Cover a servo and its pinion against dust and hose water on the side of a round spreader housing. 200 a year.

Datum: servo output axis, z = 0 on the housing's flat deck, x pointing away from the housing's centre.
- The deck spans x -13 to 14 and y -31 to 49. M3 inserts sit at (8, -26) and (4, 44).
- The servo body spans x ±10 and y -10 to 30, and rises to z 10. Its ears reach y -17.5 and 37.5, with M3 button heads at (4, -14) and (4, 34) up to z 4.7.
- The turning pinion is 42 mm across, from z 14 to 18. Its screw ends at z 20.3.
- The housing wall is round about x = -69. Its radius is 62.6 mm at z 0, 61 at z 12, and 57 from z 20 up. Beside the servo, from y -18 to 38, it is cut back flat to x -10.4. The pinion reaches through it.

The hopper floor is about 48 mm above the deck. The cover carries no load but must come off for service.

The shape has to follow a box, a pinion wider than the box, and a tapering round wall. At 200 a year I sinter it in PA12, which needs no tool for that mix, and dye it black.

A 3 mm flange matches the deck and takes two M3 screws. Above it stands a box, 26 by 60 mm, with 2 mm side walls. A round bulge of 44 mm bore gives the pinion 1 mm all round, with a 1.5 mm wall. The roof is 2 mm thick at z 24; its inside at z 22 clears the pinion's screw by 1.7 mm.

The side toward the housing is open at the pinion, so that pinion and gate can mesh. Its edges are cut to the housing's own profile with 0.3 mm of play, so the cap drops on from above and closes against the wall.

The cap alone does not keep dust and hose water out from below. The bulge reaches x 23.5 but the deck ends at x 14, which leaves a gap under the pinion 8 mm wide and 34 mm long. A floor in the cap would catch on the pinion as the cap drops on. So I ask the housing's designer for a lip on the deck under the bulge: 3 mm thick, its top at z 0, its edge round at 23.5 mm from the servo axis. The bulge's wall comes down to z 0 and stands on this lip. Until the housing has it the gap stays open, so neither part should be made before then.

The part in CadQuery (millimetres):

```python
"""Servo cap, drawn in its place on the housing.

The origin is on the housing's axis, 76 mm below the deck; the servo axis stands 69 mm out, at 42 degrees from x."""

import math

import cadquery as cq

CLEAR = {3: 3.4, 4: 4.5, 5: 5.5, 6: 6.6, 8: 9}
COLLAR_D = 114
COLLAR_TOP = 119
SKIRT_D = 134
RIM_D = 154
RIM_Z = 39
RIM_T = 3.4
SIEVE_Z = 92
SIEVE_T = 4
GATE_MODULE = 1.5
GATE_TEETH = 66
SERVO_TEETH = 26
SERVO_ANGLE = 42
SERVO_TAB = 76
SERVO_R = GATE_MODULE * (GATE_TEETH + SERVO_TEETH) / 2
CAP_TOP = 100
CAP_BOLTS = [(8, -26), (4, 44)]


def oblong(plane, u0, u1, v0, v1, height):
    """A block standing on the plane, between u0 and u1, v0 and v1."""
    return (
        cq.Workplane(plane)
        .center((u0 + u1) / 2, (v0 + v1) / 2)
        .rect(u1 - u0, v1 - v0)
        .extrude(height)
    )


SIEVE_LOW = SIEVE_Z - SIEVE_T
SHELL = [(RIM_D / 2, RIM_Z), (RIM_D / 2, RIM_Z + RIM_T), (SKIRT_D / 2, RIM_Z + RIM_T), (COLLAR_D / 2 + 4, SIEVE_LOW), (COLLAR_D / 2, SIEVE_Z + 4), (COLLAR_D / 2, COLLAR_TOP)]
PINION_ROOM = GATE_MODULE * (SERVO_TEETH + 2) + 2

angle = math.radians(SERVO_ANGLE)
servo = cq.Plane(
    origin=(SERVO_R * math.cos(angle), SERVO_R * math.sin(angle), SERVO_TAB),
    xDir=(math.cos(angle), math.sin(angle), 0),
    normal=(0, 0, 1),
)
height = CAP_TOP - SERVO_TAB

housing = (
    cq.Workplane("XZ")
    .polyline([(0, RIM_Z), *[(r + 0.3, z) for r, z in SHELL], (0, COLLAR_TOP)])
    .close()
    .revolve(360, (0, 0), (0, 1))
)

cap = (
    oblong(servo, -13, 14, -31, 49, 3).edges("|Z").fillet(4)
    .union(oblong(servo, -13, 13, -20, 40, height).edges("|Z").fillet(2))
    # open below until the housing's deck has the lip for it to stand on
    .union(cq.Workplane(servo).circle((PINION_ROOM + 3) / 2).extrude(height))
    .cut(oblong(servo, -11, 11, -18, 38, height - 2))
    .cut(cq.Workplane(servo).circle(PINION_ROOM / 2).extrude(height - 2))
    .cut(housing)
    .cut(cq.Workplane(servo).pushPoints(CAP_BOLTS).circle(CLEAR[3] / 2).extrude(3))
)

result = cap
```
